This part forms one arm and both legs on one side of a commode chair, and 120,000 are needed a year. In its own plane, from the middle of the arm's axis, the leg axes pass through points 196 mm down and 160.5 mm out, where 22.2 mm cross tubes are welded on, and meet the floor 601 mm down and 192 mm out; measured up each leg from there, an 8 mm snap button sits at 75 mm facing the other leg, a sleeve of 23.0 mm bore has its inside floor at 8.5 mm when shut and its top at 140 mm when fully out, and the rear leg takes an M6 square-neck backrest bolt, fore and aft, at 477 mm. Two 4.2 mm screws with 8 mm heads, 76 mm either side of the arm's middle, hold a pad from below, and the user presses on it with 780 N in damp rooms.

The arm and both legs are one S355 tube, 22.2 x 1.2 mm, so no joint lies between the arm and the legs. Taken as a beam between the legs, the arm sees 780 x 290 / 4 / 394 mm³ = 143 MPa, against a yield of 355. The two bends have a 45 mm radius, about two diameters, which suits draw bending.

The legs end 56 mm above the floor point, which leaves 84 mm inside the sleeve at full height. All holes are pierced in the straight tube, since the button holes later face each other 351 mm apart. Under the pad, an 8.5 mm hole in the lower wall lets the screw's head through to clamp the upper wall, which has a 4.8 mm hole. The rear leg's front wall has a 6.8 mm square that stops the bolt from turning. The tube is powder coated after welding.

CAD program (FreeCAD, mm):

```python
"""Side frame."""

from math import cos, radians, sin, tan
import FreeCAD as App
import Part
from FreeCAD import Vector

TUBE_D = 22.2  # 7/8 in steel tube
TUBE_WALL = 1.2
BEND_R = 45
ARM_Z = 600
ARM_HALF = 145  # middle of the arm to the axis of a leg
LEAN, SPLAY = 3.5, 4.5  # the legs stand out sideways, and fore and aft
LEG_L = ARM_Z / cos(radians(LEAN)) / cos(radians(SPLAY))  # arm to floor; heights on a leg are taken along it from the floor
LEG_END = 56
BUTTON_AT = 75
BUTTON_HOLE = 8.5  # 8.3 when coated
PAD_SCREW_Y, PAD_SCREW_HOLE, PAD_HEAD_HOLE = 76, 4.8, 8.5  # the head passes the tube's lower wall and clamps the upper one
BOLT_AT = 477
BOLT_SQUARE = 6.8
FRONT, REAR = -1, 1
SIN, COS = sin(radians(SPLAY)), cos(radians(SPLAY))
BEND_T = BEND_R * tan(radians(90 - SPLAY) / 2)  # corner to the start of a bend


def spot(side, height):
    """A point on the axis of a leg."""
    down = LEG_L - height
    return Vector(0, side * (ARM_HALF + down * SIN), -down * COS)


def inward(side):
    """The direction square to a leg, towards the other leg."""
    return Vector(0, -side * COS, -SIN)


def bend_middle(side):
    """The point halfway round a bend."""
    half = radians(90 - SPLAY) / 2
    return Vector(0, side * (ARM_HALF - BEND_T + BEND_R * sin(half)), BEND_R * (cos(half) - 1))


front_leg = spot(FRONT, LEG_L - BEND_T)
front_arm = Vector(0, -ARM_HALF + BEND_T, 0)
rear_arm = Vector(0, ARM_HALF - BEND_T, 0)
rear_leg = spot(REAR, LEG_L - BEND_T)
path = Part.Wire([
    Part.LineSegment(spot(FRONT, LEG_END), front_leg).toShape(),
    Part.Arc(front_leg, bend_middle(FRONT), front_arm).toShape(),
    Part.LineSegment(front_arm, rear_arm).toShape(),
    Part.Arc(rear_arm, bend_middle(REAR), rear_leg).toShape(),
    Part.LineSegment(rear_leg, spot(REAR, LEG_END)).toShape(),
])


def sweep(radius):
    """A solid rod along the path."""
    profile = Part.Wire([Part.makeCircle(radius, spot(FRONT, LEG_END), Vector(0, SIN, COS))])
    return path.makePipeShell([profile], True, False)


frame = sweep(TUBE_D / 2).cut(sweep(TUBE_D / 2 - TUBE_WALL))

for side in (FRONT, REAR):
    frame = frame.cut(Part.makeCylinder(BUTTON_HOLE / 2, TUBE_D, spot(side, BUTTON_AT), inward(side)))

for y in (-PAD_SCREW_Y, PAD_SCREW_Y):
    frame = frame.cut(Part.makeCylinder(PAD_SCREW_HOLE / 2, TUBE_D, Vector(0, y, 0)))
    frame = frame.cut(Part.makeCylinder(PAD_HEAD_HOLE / 2, TUBE_D, Vector(0, y, 0), Vector(0, 0, -1)))

frame = frame.cut(Part.makeCylinder(BOLT_SQUARE / 2, TUBE_D, spot(REAR, BOLT_AT), -inward(REAR)))
neck = Part.makeBox(BOLT_SQUARE, TUBE_D, BOLT_SQUARE, Vector(-BOLT_SQUARE / 2, -TUBE_D, -BOLT_SQUARE / 2))
neck.rotate(Vector(0, 0, 0), Vector(1, 0, 0), SPLAY)
neck.translate(spot(REAR, BOLT_AT))
frame = frame.cut(neck)  # takes the bolt's square neck

result = frame
Part.show(result)
```
